Six steel needles, 2 mm thick and 70 mm long, squeeze the tubes of a peristaltic pump as they circle at a radius of 10.5 mm, and a disc at each end of the rotor must carry them, 2,000 discs a year. Measured from the rotor's middle, the needles end at 35 mm and spin in bushes 3.5 mm across and 3 mm long, the tubes reach out to about 28 mm, the cheek stands at 43 mm, and the 8 mm shaft has a 2 mm cross hole at 25.5 mm, for a pin that is driven in once the needles are in place; a fixed bar passes 16 mm from the axis. The rotor turns at up to 600 rpm, each needle end presses with about 3.6 N, and the motor stalls at 0.55 N m.

Bushes carry the spinning needles, so the disc only has to hold them in place. Acetal is strong enough and light; I turn the disc and then drill all needle holes in one set-up, which keeps the needles parallel.

The disc is 28 mm across and 7 mm thick. That leaves 1.8 mm of rim outside the bushes and 2 mm to the fixed bar. The bush seats are reamed to 3.45 mm, so the bushes press in. They lie at the inner face, nearest the tubes, which keeps the needles' free span short. Behind them each hole goes on at 2.2 mm and stops 4.7 mm deep: the closed end keeps the needle in and lies 0.2 mm beyond its tip.

A hub 12 mm across and 10 mm long reaches inward to the shaft's cross hole and stays 3.5 mm clear of the needles. Its pin hole points between two needles, so the pin can be driven in past them. At stall, 550 / 10 = 55 N presses on 2 x 2 mm of hub, 14 MPa, which acetal bears.

The model, in FreeCAD:

```python
"""End disc. Its origin is the disc's own middle, 34 mm from the rotor's middle, and z points toward the rotor's middle."""

import math
import FreeCAD as App
import Part
from FreeCAD import Vector

DISC_D, DISC_T, DISC_PITCH, HUB_D, HUB_L = 28, 7, 34, 12, 10
NEEDLES, NEEDLE_D, NEEDLE_R, NEEDLE_L = 6, 2, 10.5, 70
BUSH_D, BUSH_L = 3.5, 3  # each needle end spins in one dry bush: 0.6 MPa x 0.72 m/s = 0.4 MPa m/s at top speed
BUSH_SEAT = BUSH_D - 0.05  # reamed: the bushes are pressed in
SHAFT_D = 8
X = Vector(1, 0, 0)
Z = Vector(0, 0, 1)


def ring(count, r, start=0):
    return [(r * math.cos(t), r * math.sin(t)) for t in (math.radians(start + 360 * k / count) for k in range(count))]


def bore(shape, mouths, way, d, depth):
    return shape.cut([Part.makeCylinder(d / 2, depth, Vector(*p), way) for p in mouths])


HUB_PIN = (DISC_T + HUB_L) / 2  # from the disc's middle
NEEDLE_HOLES = [(*p, DISC_T / 2) for p in ring(NEEDLES, NEEDLE_R, 30)]
NEEDLE_BORE, NEEDLE_SEAT = NEEDLE_D + 0.2, NEEDLE_L / 2 + 0.2 - DISC_PITCH + DISC_T / 2
blind = True

disc = Part.makeCylinder(DISC_D / 2, DISC_T, Vector(0, 0, -DISC_T / 2))
disc = disc.makeFillet(0.6, [e for e in disc.Edges if isinstance(e.Curve, Part.Circle)])
hub = Part.makeCylinder(HUB_D / 2, HUB_L, Vector(0, 0, DISC_T / 2))
wheel = disc.fuse(hub).removeSplitter()
wheel = bore(wheel, [(0, 0, -DISC_T / 2 - 1)], Z, SHAFT_D, DISC_T + HUB_L + 2)
wheel = bore(wheel, NEEDLE_HOLES, -Z, NEEDLE_BORE, NEEDLE_SEAT)
wheel = bore(wheel, NEEDLE_HOLES, -Z, BUSH_SEAT, BUSH_L if blind else DISC_T)
wheel = bore(wheel, [(-HUB_D, 0, HUB_PIN)], X, 2, 2 * HUB_D)

result = wheel.removeSplitter()
Part.show(result)
```
